We need the cover between a robot's round screen and its outer rim, 20,000 times a year. Pupils' fingers slide over it all day.

Take the rim's flat seat as level zero, and the screen's axis as centre.

- Rim: the seat runs from radius 20.7 to 25.75 mm, inside a recess 2.6 mm deep. Between radius 19.2 and 20.6 mm it is sunk by 0.55 mm.
- Screen module: a shoulder of 19 mm radius lies flush with the seat. The glass, 17.2 mm in radius, stands 0.9 mm above it.

The cover hides the shoulder, keeps the module down and must not stand above the recess. A finger should glide from cover to glass without catching. No mark of manufacture may show from above.

A flat ring, 1.4 mm thick, spans the gap: radius 25.6 mm outside, for 0.15 mm of play in the recess, and 17.3 mm inside, 0.1 mm off the glass. It overlaps the module's shoulder by 1.7 mm, which is where it is bonded and holds the module down. The rim's seat takes the rest of the adhesive.

The inner edge slopes from the full 1.4 mm down to the glass's 0.9 mm over a width of 0.8 mm, so a finger runs on to the screen without meeting a wall. The outer top edge has a 0.2 mm bevel.

Polycarbonate from a polished mould comes out glossy, with no painting. The gate goes on the underside at radius 19.8 mm, where its stub lies in the sunk part of the seat. From there the plastic runs both ways round the ring and meets on the far side, where an ordinary mould would leave a weld line across the glossy top. So the mould's face for the top is heated above polycarbonate's glass transition, about 150 °C, before each shot, and cooled before the ring is taken out.

The part in FreeCAD (millimetres):

```python
"""Screen surround."""

import FreeCAD as App
import Part
from FreeCAD import Vector

RECESS_R = 25.8
SURROUND_T = 1.4
SCREEN_R, SCREEN_BEVEL = 17.3, 0.8
GLASS_T = 0.9


def turned(*points):
    """A profile of (radius, height) revolved about the z axis."""
    corners = [Vector(r, 0, z) for r, z in points]
    profile = Part.Face(Part.makePolygon(corners + corners[:1]))
    return profile.revolve(Vector(0, 0, 0), Vector(0, 0, 1), 360)


outer = RECESS_R - 0.2
surround = turned(
    (SCREEN_R, 0),
    (outer, 0),
    (outer, SURROUND_T - 0.2),
    (outer - 0.2, SURROUND_T),
    (SCREEN_R + SCREEN_BEVEL, SURROUND_T),
    (SCREEN_R, GLASS_T),
)

result = surround
Part.show(result)
```
